Four insulated current pins have to enter an ultra-high-vacuum coating chamber through one small port, and this part closes the port and carries them. Measured from its sealing face and from a line through one pin, it meets an ISO 3669 port 70 mm across, with six M6 screws on a 58.7 mm circle starting at 30° and a copper gasket 48.15 mm outside; four pin seals stand 90° apart on a 25 mm circle, each an 8.8 mm metal tube with a 0.4 mm wall and a foot 9.9 mm across and 0.8 mm thick, which lies on the vacuum side 1.2 mm behind the sealing face; and on two flanges of every three, two posts with 6 mm long M4 studs stand on the air side, 26 mm from the axis at 60° and 240°. It bears 1 bar from outside and a 200 °C bake without rubber or plastic seals, and 75 are needed a year.

The part has to seal a standard port and give four thin-walled seals a place to be welded. I turn it from 304L, a low-carbon steel that welds well, to the standard's 12.7 mm thickness. The knife edge lies 0.65 mm under the face, so the flange can be laid down without harming it.

Each seal hole is 9.2 mm, which leaves 0.2 mm round the 8.8 mm tube, so the thin wall can flex in the bake. A seat 10 mm wide and 0.8 mm deep, milled on the vacuum side, brings the foot flush with the recess floor for its weld. The seats end 3 mm inside the knife edge's foot.

The post threads are blind, tapped 7 mm deep for the 6 mm studs. An M4 thread there spans 24 to 28 mm from the axis, so a through thread would cut the gasket recess's wall at 24.15 mm.

CAD program (OpenSCAD, mm):

```openscad
// Feedthrough flange.

$fn = 192;

// CF40 flange
outside = 70;
thick = 12.7;
holes = 6;
hole = 6.7;
circle_d = 58.7;
recess = 48.3;
knife = 41.9;
groove_w = 2.5;
groove_deep = 0.9;
root = 0.75;

KNIFE_DEEP = 0.65;
KNIFE_TIP = 0.1;
KNIFE_FLANK = 20;
KNIFE_BACK = 70;
RECESS_FLOOR = 1.2;
RIM_CHAMFER = 0.8;
SMALL_EDGE = 0.3;
DRILL_POINT = 140;
CORE_M4 = 3.3;
PIN_CIRCLE = 25;
PIN_SPAN = PIN_CIRCLE / sqrt(2);  // two neighbouring pins carry one filament or electrode
PAIR_CLOCK = 45;
SEAL_HOLE = 9.2;
SEAL_SEAT = 10;
SEAL_SEAT_DEEP = 0.8;
POST_THREAD = 4;
POST_R = 26;
POST_CLOCK = 60;
POST_TAPPED = 7;
POST_DRILLED = 9.5;
eps = 0.01;

// The holes straddle the leak-check grooves.
module bolt_circle() {
    for (k = [0 : holes - 1])
        rotate((k + 0.5) * 360 / holes)
            translate([circle_d / 2, 0, 0])
                children();
}

// A blind hole, down from the mouth, that ends in the drill's point.
module drilled(d, mouth, bottom) {
    rotate_extrude()
        polygon([
            [0, mouth + eps],
            [d / 2, mouth + eps],
            [d / 2, bottom],
            [0, bottom - d / 2 / tan(DRILL_POINT / 2)]
        ]);
}

// What is turned out of a CF face.
module knife_recess() {
    back = knife - 2 * KNIFE_TIP;
    root_x = recess / 2 - root;
    root_z = KNIFE_DEEP + (root_x - knife / 2) * tan(KNIFE_FLANK) - root / cos(KNIFE_FLANK);
    rotate_extrude()
        polygon(concat(
            [[0, -eps], [recess / 2, -eps]],
            // rounded root between the wall and the knife's flank
            [for (a = [0 : 5 : 90 + KNIFE_FLANK]) [root_x + root * cos(a), root_z + root * sin(a)]],
            // narrow turned flat of the knife's tip, and its foot
            [
                [knife / 2, KNIFE_DEEP],
                [back / 2, KNIFE_DEEP],
                [back / 2 - (RECESS_FLOOR - KNIFE_DEEP) / tan(KNIFE_BACK), RECESS_FLOOR],
                [0, RECESS_FLOOR]
            ]
        ));
}

module leak_check_grooves() {
    slot = outside - recess + 2 * SMALL_EDGE;
    for (angle = [0, 180])
        rotate(angle)
            translate([outside / 2, 0, -eps])
                linear_extrude(groove_deep + eps)
                    hull()
                        for (side = [-1, 1])
                            translate([side * slot / 2, 0])
                                circle(d = groove_w);
}

module cf_blank() {
    difference() {
        rotate_extrude()
            polygon([
                [0, 0],
                [outside / 2 - SMALL_EDGE, 0],
                [outside / 2, SMALL_EDGE],
                [outside / 2, thick - RIM_CHAMFER],
                [outside / 2 - RIM_CHAMFER, thick],
                [0, thick]
            ]);
        bolt_circle()
            translate([0, 0, -eps])
                cylinder(d = hole, h = thick + 2 * eps);
        leak_check_grooves();
        knife_recess();
    }
}

module pin_places() {
    for (angle = [PAIR_CLOCK, PAIR_CLOCK + 180], side = [-1, 1])
        rotate(angle)
            translate([PIN_SPAN / 2, side * PIN_SPAN / 2, 0])  // x points outward
                children();
}

module post_places() {
    for (angle = [POST_CLOCK, POST_CLOCK + 180])
        rotate(angle)
            translate([POST_R, 0, 0])
                children();
}

difference() {
    cf_blank();
    pin_places()
        translate([0, 0, RECESS_FLOOR - eps]) {
            cylinder(d = SEAL_HOLE, h = thick - RECESS_FLOOR + 2 * eps);
            cylinder(d = SEAL_SEAT, h = SEAL_SEAT_DEEP + eps);
        }
    // blind threads on the air side
    post_places() {
        drilled(CORE_M4, thick, thick - POST_DRILLED);
        translate([0, 0, thick - POST_TAPPED])
            cylinder(d = POST_THREAD, h = POST_TAPPED + eps);
    }
}
```
